Please design the housing that joins a small servo motor, a belt and a strain wave unit on the side of a robot's elbow. Heights are along the unit's axis, outward.

- Elbow: a flat pad of radius 60 at height 64, six M4 on a 106 circle, the first on the line to the motor.
- Wave unit: 90 across, its outer face also at 64, eight M3 on an 84 circle, the first on the same line.
- Bearing cap: seats at 68 with a 63 pilot, and its screws run through to the unit.
- Motor: 40 frame, axis 119.6 away, face at 61, pilot 30, four M4 on a 46 circle, the first 11° off the line of centres. It must slide 1.5 mm each way to tighten the belt.
- Belt: 9 wide, centred at 76, on pulleys up to 48 across.
- A flat cover closes the belt room. It lies on a rubber gasket, 0.8 thick when squeezed, whose seat is at 82; the motor's shaft and pulley reach 82 too.

The unit reacts 69 N m at peak. The belt room stays dry and dustproof to IP54. 3,000 a year.

All the faces lie parallel and open to one side or the other, so this can be a shallow tray, sand-cast in A356 without a core and milled from both sides.

The outline wraps a radius of 66 round the unit and 39 round the motor, with a rim about 8 wide for six M4 cover screws. Under the bearing cap the floor is 4 mm thick, exactly the step from 64 to 68, and the cap's screws clamp it against the unit. The peak torque puts 69 / 0.053 / 6 = 217 N on each elbow screw, which friction carries. The foundry supplies it in T6, because the thin floor sits under screw heads.

At the motor the floor drops into a round well, 3.5 mm thick. Its four holes are slots 4.8 wide that allow 1.5 mm each way, and the pilot hole is a 31 mm wide slot of the same travel, so the motor itself is the belt tensioner. The slots alone would miss IP54: the motor's face covers them by only 0.1 mm at mid travel, and toward either end of the travel they stand open past its edge by over 1 mm. A bead of paste sealant round the motor's edge therefore closes its face and fills the open ends of the slots once the belt is tight, and it is laid anew whenever the motor is moved.

CAD program (build123d, mm):

```python
"""Roll case."""

import functools
import math
from build123d import *

HERE, DOWN = Location(), Rot(180, 0, 0)
STOCK = 2  # machining stock on cast faces
LEAD_IN = 0.5
PITCH = {3: 0.5, 4: 0.7, 5: 0.8, 6: 1, 8: 1.25, 10: 1.5, 12: 1.75, 16: 2}
CLEAR = {3: 3.4, 4: 4.5, 5: 5.5, 6: 6.6, 8: 9, 10: 11, 16: 18}
DRILL_POINT = 140


def polar(r, angle, x=0, y=0):
    return x + r * math.cos(math.radians(angle)), y + r * math.sin(math.radians(angle))


def ring(circle, count, first=0, x=0, y=0):
    """Points evenly spaced on a bolt circle."""
    return [polar(circle / 2, first + 360 * k / count, x, y) for k in range(count)]


WRIST_MOTOR = dict(frame=40, corner=54, flange_t=7, pilot=30, pilot_l=2.5, circle=46, m=4, screw=10, shaft=8, shaft_l=21, key=3,
                   body_l=86, brake_l=110, length=130, brake_d=39, cap_d=38, plugs=((-102, 11, 30), (-120, 11, 30)))
UNIT_Z = (46, 64)
UNIT_CIRCLE = 84
UNIT_SEAT = UNIT_Z[1]
WALL_Z = 68  # the bearing cap's seat
CAP_PILOT = 63
MOTOR_Z = 61
BELT_PITCH = 5
MOTOR_TEETH = 16
DRIVEN_TEETH = dict(roll=28, bend=28, twist=16)
BELT_TEETH = dict(roll=70, bend=112, twist=142)
RIM_Z = 82  # gasket face of the belt room
PLATE_SLIDE = 1.5
ROLL_MOTOR_ANGLE = 146
ROLL_PAD_R, ROLL_CASE_R, ROLL_CASE_END, ROLL_CASE_CIRCLE, ROLL_WELL_R = 60, 66, 39, 106, 30
CHEEK_RIM = 8
BRIDGE_MOTOR_Z = 55


def spots(at, points, z=0):
    return [at * Pos(x, y, z) for x, y in points]


def turn(profile, at=HERE, mode=Mode.ADD, arc=360):
    """Revolves a profile of (r, z) or (r, z, corner radius) about the z axis of a place."""
    with BuildSketch(Plane(at * Plane.XZ.location)) as half:
        Polygon(*(p[:2] for p in profile), align=None)
        for r, z, radius in (p for p in profile if len(p) == 3):
            fillet(half.vertices().sort_by_distance((r, z, 0))[0], radius)
    revolve(half.sketch, Plane(at).location.z_axis, arc, mode=mode)


def disc(d, z0, z1, at=HERE, mode=Mode.ADD, bore=0):
    turn([(bore / 2, z0), (d / 2, z0), (d / 2, z1), (bore / 2, z1)], at, mode)


def outline(circles, grow=0.0):
    """The counter-clockwise line that wraps circles (x, y, r) like a belt; a negative r is a hollow corner."""
    circles = [(Vector(x, y), r + grow) for x, y, r in circles]
    normals = []
    for (a, ra), (b, rb) in zip(circles, circles[1:] + circles[:1]):
        normals.append(math.degrees(math.atan2((b - a).Y, (b - a).X) - math.acos((ra - rb) / (b - a).length)))
    edges = []
    for k, (centre, r) in enumerate(circles):
        start, end = normals[k - 1], normals[k]
        sweep = (end - start) % 360 if r > 0 else -((start - end) % 360)
        after, r_after = circles[(k + 1) % len(circles)]
        edges.append(Edge.make_three_point_arc(*(centre + Vector(*polar(r, start + sweep * t)) for t in (0, 0.5, 1))))
        edges.append(Edge.make_line(centre + Vector(*polar(r, end)), after + Vector(*polar(r_after, end))))
    return Wire(edges)


def prism(circles, z0, z1, at=HERE, mode=Mode.ADD, grow=0.0):
    extrude(at * Pos(0, 0, z0) * Face(outline(circles, grow)), z1 - z0, dir=Plane(at).z_dir, mode=mode)


def layers(circles, levels, at=HERE, mode=Mode.ADD, ruled=True):
    """Lofts an outline through levels (z, grow): a drafted or crowned wall."""
    loft([at * Pos(0, 0, z) * Face(outline(circles, grow)) for z, grow in levels], ruled=ruled, mode=mode)


def rim(circles, inset, near):
    """The points of an outline's rim, that far inside its edge, nearest to those given."""
    line = outline(circles, -inset)
    return [tuple(round(v, 2) for v in tuple(line.closest_points(Vertex(x, y, 0))[0])[:2]) for x, y in near]


def drilled(places, d, depth, counterbore=None, above=0.0):
    """Holes down from each place; a counterbore is (diameter, depth)."""
    mouth = [(counterbore[0] / 2, above), (counterbore[0] / 2, -counterbore[1]), (d / 2, -counterbore[1])] if counterbore else [(d / 2, above)]
    with BuildPart() as drill:
        turn([(0, above), *mouth, (d / 2, -depth), (0, -depth - point(d))])
    with Locations(*places):
        add(drill.part, mode=Mode.SUBTRACT)


def point(d):
    return d / 2 / math.tan(math.radians(DRILL_POINT / 2))


def tapped(places, m, depth, pitch=None):
    """Blind metric threads; the core hole goes three pitches deeper."""
    pitch = pitch or PITCH[m]
    drilled(places, m - pitch, depth + 3 * pitch, (m, depth))


def faced(at, d, height=STOCK + 2):
    disc(d, 0, height, at, Mode.SUBTRACT)


def bored(at, steps):
    """A stepped bore down from a face: (diameter, depth), with a lead-in at the mouth and at each step marked True."""
    profile, top = [(0, 0)], 0
    for k, (d, depth, *lead) in enumerate(steps):
        profile += [(d / 2 + LEAD_IN, -top), (d / 2, -top - LEAD_IN)] if lead or k == 0 else [(d / 2, -top)]
        profile.append((d / 2, -depth))
        top = depth
    turn(profile + [(0, -top)], at, Mode.SUBTRACT)


def slots(places, d, slide, z0, z1, mode=Mode.SUBTRACT):
    for at in places:
        with BuildSketch(Plane(at * Pos(0, 0, z0))) as slot:
            SlotCenterToCenter(2 * slide, d)
        extrude(slot.sketch, z1 - z0, mode=mode)


def pitch_radius(teeth):
    return teeth * BELT_PITCH / (2 * math.pi)


def belt_span(axis):
    """The distance between two pulleys that the belt's length gives."""
    r1, r2, span = pitch_radius(DRIVEN_TEETH[axis]), pitch_radius(MOTOR_TEETH), 100
    for _ in range(8):
        lean = math.asin((r1 - r2) / span)
        span = (BELT_TEETH[axis] * BELT_PITCH - r1 * (math.pi + 2 * lean) - r2 * (math.pi - 2 * lean)) / (2 * math.cos(lean))
    return span


BELT_RISE = {axis: math.degrees(math.asin(BRIDGE_MOTOR_Z / belt_span(axis))) for axis in ("bend", "twist")}
MOTOR_CLOCK = dict(roll=ROLL_MOTOR_ANGLE - 90, bend=-BELT_RISE["bend"], twist=BELT_RISE["twist"])
UNIT_HOLES = ring(UNIT_CIRCLE, 8)
ROLL_CASE_EDGE = [(0, 0, ROLL_CASE_R), (belt_span("roll"), 0, ROLL_CASE_END)]
ROLL_CASE_HOLES = ring(ROLL_CASE_CIRCLE, 6)
RIM_SCREW_INSET = 4.3


@functools.cache
def roll_cover_screws():
    return rim(ROLL_CASE_EDGE, RIM_SCREW_INSET, [(-70, 0), (0, 70), (0, -70), (85, 50), (85, -50), (170, 0)])


ROLL_WELL = Pos(belt_span("roll"), 0, 0)
ROLL_MOTOR_HOLES = [polar(WRIST_MOTOR["circle"] / 2, MOTOR_CLOCK["roll"] + 45 + 90 * k, belt_span("roll")) for k in range(4)]
WELL_FLOOR, ROLL_SLOT = MOTOR_Z + 3.5, 4.8  # the slots reach past the motor's edge: a bead of sealant closes them once the belt is tight


@functools.cache
def roll_case_form():
    with BuildPart() as case:
        layers(ROLL_CASE_EDGE, [(UNIT_Z[1] + 1, 0.5), (RIM_Z + STOCK, 0)])
        turn([(0, UNIT_SEAT - STOCK), (ROLL_PAD_R, UNIT_SEAT - STOCK), (ROLL_PAD_R + 1, UNIT_Z[1] + 1), (0, UNIT_Z[1] + 1)])
        turn([(0, MOTOR_Z - STOCK), (ROLL_WELL_R + 5, MOTOR_Z - STOCK), (ROLL_WELL_R + 6, UNIT_Z[1] + 1), (0, UNIT_Z[1] + 1)], ROLL_WELL)
        layers(ROLL_CASE_EDGE, [(WALL_Z + STOCK, -CHEEK_RIM - 0.3), (RIM_Z + 5, 0.3 - CHEEK_RIM)], mode=Mode.SUBTRACT)
        turn([(0, UNIT_Z[1] + 2), (ROLL_WELL_R - 0.3, UNIT_Z[1] + 2), (ROLL_WELL_R, WALL_Z + 3), (0, WALL_Z + 3)], ROLL_WELL, Mode.SUBTRACT)
    return case.part


with BuildPart() as case:
    add(roll_case_form())
    prism(ROLL_CASE_EDGE, RIM_Z, RIM_Z + STOCK + 1, mode=Mode.SUBTRACT, grow=3)
    faced(Pos(0, 0, UNIT_SEAT) * DOWN, 2 * ROLL_PAD_R + 6)
    faced(ROLL_WELL * Pos(0, 0, MOTOR_Z) * DOWN, 2 * ROLL_WELL_R + 16)
    faced(Pos(0, 0, WALL_Z), 2 * (ROLL_CASE_R - CHEEK_RIM - 1))
    faced(ROLL_WELL * Pos(0, 0, WELL_FLOOR), 2 * ROLL_WELL_R - 2, 8)
    bored(Pos(0, 0, WALL_Z), [(CAP_PILOT, 5)])
    drilled(spots(HERE, UNIT_HOLES, WALL_Z), CLEAR[3], 5)
    drilled(spots(HERE, ROLL_CASE_HOLES, WALL_Z), CLEAR[4], 5)
    slots(spots(HERE, ROLL_MOTOR_HOLES), ROLL_SLOT, PLATE_SLIDE, MOTOR_Z - 1, WELL_FLOOR + 1)
    slots([ROLL_WELL], WRIST_MOTOR["pilot"] + 1, PLATE_SLIDE, MOTOR_Z - 1, WELL_FLOOR + 1)
    tapped(spots(HERE, roll_cover_screws(), RIM_Z), 4, 9)

result = case.part
```
